A magnetic ring tells a robot joint its output angle. Design the piece that holds this ring on the joint's central tube.

Heights are from the sensor board's face.
- Tube: 16.98 mm outside diameter, ending at 10.5 mm height. Its last 6 mm have a flat 0.2 mm deep.
- Magnetic ring: 28.04 mm bore, 44 mm outside, 3 mm thick. Its lower face must stand at 1.5 mm, which is 0.5 mm above the 1 mm high sensor.
- The heights of tube and board vary from joint to joint, so this gap is set at assembly and then locked. It must be possible to undo it for service.
- From 6.9 mm height up, a fixed plate leaves a round opening of 36 mm. It spans 170° of the circle and is screwed on after the ring is set.
- The load is only the ring's inertia.
- Yearly need: 4,500.

Because the gap can't be left to the stack of parts, the hub slides on the tube and is locked where the ring is right. A 0.5 mm foil laid on the sensor sets the height and is then drawn out.

It is turned from 6061, 9 mm long, with a 17 mm bore that leaves 0.01 mm on each side of the tube. The lower 3 mm are 28 mm in diameter and centre the ring, which is glued against a shoulder.

Above it the rim is 34 mm across, 1 mm clear of the fixed plate. The rim is 6 mm high, which leaves room for one radial M3 set screw at its middle. The screw bears on the tube's flat, so it also fixes the angle and leaves no burr on the sliding surface. The plate would bar the key's way and the ring's, so the screw is tightened before the plate goes on, and for service the plate comes off first.

The model, in build123d:

```python
"""Large encoder hub. z runs up the joint's axis, and the sensor board's face is at z = 42.6."""

import math
from functools import cache
from build123d import *

SHOULDER_OFFSET = 140.5
WRIST_OFFSET = 102.5
CLEAR = {2.5: 2.9, 3: 3.4, 4: 4.5, 6: 6.6, 8: 9}
BOARD_T = 1.6
RUNNING_GAP = 1.2
BAND_T = 1.2
LIMITER_WALL = 0.65
READ_GAP = 1.5  # magnet ring to encoder board
INPUT_MAGNET_R = 17
INPUT_SENSOR_R = 13.5
HUB_RIM = 6
END_PLAY = 0.1
STAR_GAP = 0.7
SPRING_FITTED = 10


class Module:
    """The sizes of one size of joint module."""

    def __init__(self, **sizes):
        vars(self).update(sizes)


LARGE = Module(
    name="Large", r=61, port_r=60, port=74, ring=11, blend=4, offset=SHOULDER_OFFSET, seam=50.5, slope=15, top=79,
    cap_edge=6, cap_wall=2.5, bead=2, groove_pitch=5.5, column_r=50, columns=(45, 135, 225, 315), cap_m=3,
    wall=3, spigot_r=55, port_floor=27.5, m=4, radials=12, radial_screw=12, cord=1.5, dish_r=44, floor=6,
    seat=-28, ledge=6, web=4, gear_r=55, brim=3, race=20, race_r=44.5, spline=10, spline_r=42.5, cup_r=31,
    gear_circle=51, gear_screws=12, gear_start=0, gear_screw=30, out_circle=38.5, out_screws=16, out_screw=25,
    shaft_r=12.5, bore_r=9.5, flats=22.6, tube_r=8.5, bearing="6805", bearing_r=18.5, bearing_w=7, inner_ring_r=14.4,
    seal_r=17.5, seal_w=5, lip=2, hub_r=21.5, stator_r=42.5, air_r=25, stack=20, end_turn=6, rotor_seat_r=14,
    nose_r=11, nose_seal_r=14, nose_seal_w=4, tube_bearing="6703", tube_bearing_r=11.5, tube_bearing_w=4,
    cam_seat_r=12, oldham_t=5, keeper=(2.2, 1.2), keeper_groove=0.55, keeper_land=2, brim_seal_r=47.5, brim_gland=8.5, spline_seal_r=34.5,
    pilot=2, plate_t=4, disc_r=55.5, plate_screws=(75, 195, 345), encoder_posts=(25, 115, 235), encoder_post=20,
    column_m=4, standoffs=(40, 10), standoff_af=6, cap_screw=8, bridges=((-15, -24), (21, -8.5), (20, -26)),
    star_r=45.5, star_root=18.5, spoke=(13, 3.5, 12), star_t=1.5, star_seat_r=15, washer_force=480, washer_gap=2, clip_t=1.5, clip_groove=0.7,
    brake_at=255, brake_r=48, head_d=12, stem_d=6, guide=16.5, guide_core=24, post=10, magnet_r=22, magnet_seat_r=14, magnet_t=3, sensor_r=18.4,
    lead_at=287, encoder_at=90, tube_plug=(28, 180), tube_signal=(22, 140), port_plug=(35, 5), port_signal=(41, -6), lead_plugs=(-4, 9.5),
    bush_x=51.5, bush_r=2.1, notch_r=45, notches=(26, 28, 16),
    gear_size=25, rated=115, peak=204, speed=150, motor="1.6 N m 11 A, 0.3 ohm, class F, with a 10k NTC thermistor in the winding", bus_wire="AWG16", motor_wire="AWG16", motor_amps=11,
    grams=dict(outer=520, inner=420, spline=195, flex=130, wave=175, oldham=14, stator=760, rotor=190, magnet=16, input_magnet=10))
SMALL = Module(
    name="Small", r=39, port_r=38, port=50.5, ring=8.5, blend=2.5, offset=WRIST_OFFSET, seam=36.5, slope=10, top=59,
    cap_edge=4, cap_wall=2, bead=1.7, groove_pitch=4, column_r=30, columns=(60, 180, 300), cap_m=2.5,
    wall=2.4, spigot_r=33.5, port_floor=18, m=3, radials=8, radial_screw=8, cord=1, dish_r=26.5, floor=4,
    seat=-27, ledge=5, web=3, gear_r=35, brim=2, race=13, race_r=27, spline=6, spline_r=25, cup_r=18,
    gear_circle=32, gear_screws=8, gear_start=22.5, gear_screw=20, out_circle=22, out_screws=8, out_screw=16,
    shaft_r=8.5, bore_r=6.5, flats=15.4, tube_r=6, bearing="6803", bearing_r=13, bearing_w=5, inner_ring_r=9.95,
    seal_r=12.5, seal_w=4, lip=1.5, hub_r=15.3, stator_r=25, air_r=15, stack=14, end_turn=4, rotor_seat_r=9.75,
    nose_r=7.5, nose_seal_r=10.5, nose_seal_w=3, tube_bearing="6701", tube_bearing_r=9, tube_bearing_w=4,
    cam_seat_r=8, oldham_t=3.5, keeper=(1.7, 1), keeper_groove=0.4, keeper_land=1.5, brim_seal_r=29, brim_gland=5.5, spline_seal_r=19.5,
    pilot=1.5, plate_t=3, disc_r=35, plate_screws=(90, 150, 330), encoder_posts=(74, 194, 314), encoder_post=16,
    column_m=3, standoffs=(33, 8), standoff_af=5, cap_screw=6, bridges=((-15, -6), (5.5, -19.5), (13, -9.5)),
    star_r=26.5, star_root=14, spoke=(9, 2, 6), star_t=1, star_seat_r=10.5, washer_force=80, washer_gap=1, clip_t=1.2, clip_groove=0.5,
    brake_at=225, brake_r=29, head_d=10, stem_d=5, guide=13.5, guide_core=21, post=8, magnet_r=15, magnet_seat_r=7.5, magnet_t=2.5, sensor_r=11.25,
    lead_at=266, encoder_at=115, tube_plug=(21, 158), tube_signal=(19, 185), port_plug=(15, 14), port_signal=(22, 5), lead_plugs=(-4, 6.3),
    bush_x=31.5, bush_r=1.7, notch_r=26, notches=(40, 20, 14),
    gear_size=14, rated=14, peak=36, speed=180, motor="0.25 N m 2 A", bus_wire="AWG20", motor_wire="AWG22", motor_amps=2,
    grams=dict(outer=160, inner=120, spline=45, flex=40, wave=32, oldham=8, stator=185, rotor=42, magnet=7))
for j in (LARGE, SMALL):  # the stack along the axis, from the output to the cap
    j.band_r = j.port_r - BAND_T
    j.shoulder = j.port - j.offset
    j.spigot_end = j.shoulder - j.ring + 0.3
    j.radial_z = j.shoulder - j.ring / 2
    j.groove_top, j.groove_w, j.groove_r = j.shoulder - 0.6, 1.4 * j.cord, j.spigot_r - 0.8 * j.cord
    j.front = j.shoulder + RUNNING_GAP
    j.race_front = j.seat - j.brim - j.race
    j.out_face = j.race_front - 1 - j.spline
    j.dish = j.out_face - j.floor
    j.tube_start, j.nose_seal, j.boss_r = j.spigot_end + 1, j.out_face - 0.5, j.nose_seal_r + 2.5
    j.front_bearing = j.seat + j.seal_w + j.lip
    j.hub_top = j.front_bearing + j.bearing_w
    j.stator = j.hub_top + 2
    j.rear_bearing = j.stator + j.stack + j.end_turn + 1
    j.sleeve_top = j.rear_bearing + j.pilot
    j.plate_top = j.sleeve_top + j.plate_t
    j.hub_start = j.rear_bearing + j.bearing_w
    j.clip = j.hub_start + 2
    j.star = j.clip + j.clip_t + j.washer_gap
    j.head_top, j.bracket, j.spring = j.star - STAR_GAP, j.plate_top + j.post, j.sleeve_top - j.guide - SPRING_FITTED
    j.encoder = j.plate_top + j.encoder_post
    j.motor_magnet = j.encoder - READ_GAP - j.magnet_t
    j.motor_magnet_r, j.motor_sensor_r = (INPUT_MAGNET_R, INPUT_SENSOR_R) if j is LARGE else (j.magnet_r, j.sensor_r)
    j.steady = j.motor_magnet - 0.3 - j.tube_bearing_w
    j.shaft_tip, j.shaft_start, j.shaft_end = j.out_face - j.nose_seal_w, j.out_face + 0.5, j.steady - 1.5
    j.cam_top = j.shaft_start + j.spline - 1
    j.flats_end = j.cam_top + j.oldham_t + END_PLAY
    j.out_magnet = j.encoder + BOARD_T + READ_GAP
    j.tube_end = j.out_magnet + j.magnet_t + HUB_RIM
    j.drive, j.stud = j.sleeve_top + j.standoffs[0], 2 * j.column_m
    j.column_top = j.drive + BOARD_T + j.standoffs[1]
    j.cap_low, j.pocket_r, j.stretch = j.seam - j.r / 3, j.cap_m + 0.4, 1 / math.cos(math.radians(j.slope))
    j.limiter_r = CLEAR[j.cap_m] / 2 + LIMITER_WALL
ALONG_X = Rot(0, 90, 0)


def around(r, angles, z=0, turn=Rot()):
    """Places on a circle, each with its x outward."""
    return [Rot(0, 0, angle) * Pos(r, 0, z) * turn for angle in angles]


def chamfered(points):
    """An outline in which a corner's third number is its chamfer."""
    out = []
    for k, point in enumerate(points):
        for other in (points[k - 1], points[(k + 1) % len(points)]) if len(point) > 2 else ():
            part = point[2] / math.dist(point[:2], other[:2])
            out.append((point[0] + (other[0] - point[0]) * part, point[1] + (other[1] - point[1]) * part))
        if len(point) == 2:
            out.append(point)
    return out


def half(points, plane=Plane.XZ):
    """The half section of a round piece, from (radius, height) corners."""
    with BuildSketch(plane) as sketch:
        with BuildLine():
            Polyline(*chamfered(points), close=True)
        make_face()
    return sketch.sketch


@cache
def drilled(*steps):
    """A hole down from z = 0 in steps of (diameter, depth), ending in the drill's point."""
    points, top = [(0, 0)], 0
    for d, depth in steps:
        points += [(d / 2, -top), (d / 2, -depth)]
        top = depth
    with BuildPart() as hole:
        revolve(half(points + [(0, -top - 0.3 * steps[-1][0])]), Axis.Z)
    return hole.part


def cut_at(places, hole):
    with Locations(*places):
        add(hole, mode=Mode.SUBTRACT)


def set_screw_place(j, r):
    return around(r, [0], j.tube_end - HUB_RIM / 2, ALONG_X)


def encoder_hub_profile(j):
    """It slides down the tube until the magnet ring lies on a 0.5 foil on the sensor; the set screw locks it there, and the foil is drawn out."""
    rim_r, step = j.magnet_seat_r + 3, j.out_magnet + j.magnet_t
    return [(j.tube_r, j.out_magnet, 0.3), (j.magnet_seat_r, j.out_magnet, 0.3), (j.magnet_seat_r, step), (rim_r, step), (rim_r, j.tube_end), (j.tube_r, j.tube_end, 0.3)]


L = LARGE
j = L

with BuildPart() as hub:
    revolve(half(encoder_hub_profile(j)), Axis.Z)
    cut_at(set_screw_place(j, j.magnet_seat_r + 3), drilled((3, 10)))

result = hub.part
```
